- Lets a pupil turn a small camera lens to focus it.
- Datum: z forward along the lens axis.
- The lens barrel is 12 mm across and ends at z 17.2, with its glass set back inside. It turns in a 0.5 mm pitch thread.
- From its middle setting the lens must be free to screw in by 0.75 mm. The trim behind the ring has its front at z 12.5.
- The ring goes on from the front after the lens is screwed in, and must then turn with it.
- Light finger torque only. The camera may be laid on its face on a desk.
- It should match the chromed trim behind it.
- Yearly need: 6,000.

A 12 mm barrel is hard to pinch, so the ring brings the grip out to 16.6 mm. Its length comes from both ends. The back is at z 13.4, which leaves 0.9 mm to the trim for the 0.75 mm of travel. The front is at z 17.6, 0.4 mm beyond the barrel, so the ring and not the lens meets the desk.

The bore is 12.15 mm. That slips over the barrel and leaves a thin film of glue, which is enough for finger torque. Nothing in a plain bore would stop the ring at its depth. Pushed home against the trim, the ring would keep the lens from screwing in and leave the barrel 0.5 mm proud, to meet the desk. So a lip inside the front, 0.4 mm thick, stops on the barrel's end. It covers 0.6 mm of the barrel's flat rim, which is 0.8 mm wide, and stays well outside the glass. The travel has 0.15 mm to spare, for the error in the moulded length behind the lip. A 0.3 mm chamfer at the back helps the ring on, and a 0.2 mm one on the lip opens away from the glass. Outside, the ring narrows slightly toward the front and ends in a 0.6 mm round.

It is moulded in ABS and chromed, to match the trim.

The part in build123d (millimetres):

```python
"""Focus ring."""

from build123d import *

PLAY = 0.15
LENS_D, LENS_FRONT = 12, 17.2
FOCUS_D, FOCUS_BACK, FOCUS_FRONT = 16.6, 13.4, 17.6
LIP_D = 10.8                        # the lip stops on the barrel's end, and sets the ring's depth


def outline(points, plane=Plane.XY):
    """A closed sketch through corners; a corner (x, y, r) is rounded."""
    area = sum(a[0] * b[1] - b[0] * a[1] for a, b in zip(points, [*points[1:], points[0]]))
    with BuildSketch(plane) as sketch:
        Polygon(*[p[:2] for p in (points if area > 0 else points[::-1])], align=None)
        for x, y, r in (p for p in points if len(p) == 3):
            fillet(sketch.vertices().sort_by_distance((x, y, 0))[0], r)
    return sketch.sketch


def turned(points, mode=Mode.ADD):
    """A profile of (radius, z), revolved about z."""
    revolve(outline(points, Plane.XZ), Axis.Z, mode=mode)


bore = (LENS_D + PLAY) / 2
with BuildPart() as ring:
    turned([(bore + 0.3, FOCUS_BACK), (FOCUS_D / 2, FOCUS_BACK), (FOCUS_D / 2 - 0.2, FOCUS_FRONT - 0.6, 0.6),
            (bore + 0.4, FOCUS_FRONT), (LIP_D / 2 + 0.2, FOCUS_FRONT), (LIP_D / 2, FOCUS_FRONT - 0.2), (LIP_D / 2, LENS_FRONT),
            (bore, LENS_FRONT), (bore, FOCUS_BACK + 0.3)])

result = ring.part
```
